A small worm gearmotor opens a robot's doors through a slipping clutch, so that they can't hurt a hand. This is the gear in that clutch.

Datum: its axis, with z 0 on the top of the friction washer it lies on.
- Mates: a 130-tooth sector at 159 mm, z 2 to 5, and a 29-tooth idler at 58 mm; module 2, 20 degrees.
- It turns on a 13.9 mm journal.
- Friction washer below: 14 × 24. Above: a 14 × 20 shim and disc springs 23.7 across, pressing with 160 N. The gripped thickness is 2.5.
- The motor's plate lies at z 8. Screw heads 7.6 across hang from it to z 5.8, two of them centred 19.8 from the axis.
- It slips at 0.5 N m and turns at 30 rpm.
- 3,000 a year; indoors, hardly any lubrication.

The centre distance fixes 29 teeth: 159 − 130 = 29 mm of pitch radius at module 2. At the slip torque a tooth carries 0.5 / 0.029 = 17 N, so strength doesn't decide the material. Die-cast zinc gives finished teeth and a flat, hard web for the clutch in one shot, and at 3,000 a year that beats cutting them.

The web is 2.5 mm thick and is itself the clutch's plate, between the friction washer and the springs. The teeth are 7 mm wide, which leaves 1 mm below the motor's plate and covers the sector's 3 mm with room for play in height.

Above the web the gear is dished to a diameter of 48.5 mm. The motor's screw heads reach out to a radius of 23.6, so they pass inside the rim. The teeth taper by 0.07 mm toward one face so that the gear leaves its mould. The bore is cast small and reamed to 14 mm.

CAD program (CadQuery, mm):

```python
"""Pinion. Its web is the clutch's plate."""

import math
import cadquery as cq

DRAFT = math.tan(math.radians(0.6))
MODULE = 2
PINION_TEETH = 29
BACKLASH = 0.3
PINION_R = MODULE * PINION_TEETH / 2
GEAR_T = 7
CLUTCH_BORE = 14
SIDES = (-1, 1)


def polar(radius, degrees):
    return radius * math.cos(math.radians(degrees)), radius * math.sin(math.radians(degrees))


def rim(teeth, z, thin=0.0):
    """Involute teeth of 20 degrees, rising, joined along the root circle; thin comes off all round."""
    pitch, pressure = MODULE * teeth / 2, math.radians(20)
    base, root, tip = pitch * math.cos(pressure), pitch - 1.25 * MODULE - thin, pitch + MODULE - thin

    def half(r):
        turn = math.acos(min(base / r, 1))
        return math.degrees((math.pi * MODULE - BACKLASH - 4.4 * thin) / 4 / pitch + math.tan(pressure) - pressure - math.tan(turn) + turn)

    outline = cq.Workplane("XY").workplane(offset=z)
    for k in range(teeth):
        angle = (k + 0.5) * 360 / teeth
        up, down = ([polar(r, angle + way * half(r)) for r in (root, pitch - 0.2, tip)] for way in SIDES)
        outline = outline.lineTo(*up[0]) if k else outline.moveTo(*up[0])
        outline = outline.threePointArc(up[1], up[2]).lineTo(*down[2]).threePointArc(down[1], down[0])
    return outline.close().val()


GEAR_WEB, GEAR_DISH = 2.5, 2 * PINION_R - 9.5


def gear_blank(draft):
    """The dish clears the heads of the motor's screws."""
    teeth = cq.Solid.makeLoft([rim(PINION_TEETH, 0, draft * GEAR_T), rim(PINION_TEETH, GEAR_T)], True)
    dish = cq.Solid.makeCone(GEAR_DISH / 2, GEAR_DISH / 2 + DRAFT * 2 * GEAR_T, GEAR_T, cq.Vector(0, 0, GEAR_WEB))
    return cq.Workplane(obj=teeth).cut(cq.Workplane(obj=dish))


result = gear_blank(DRAFT).faces("<Z").workplane(origin=(0, 0, 0)).hole(CLUTCH_BORE)
```
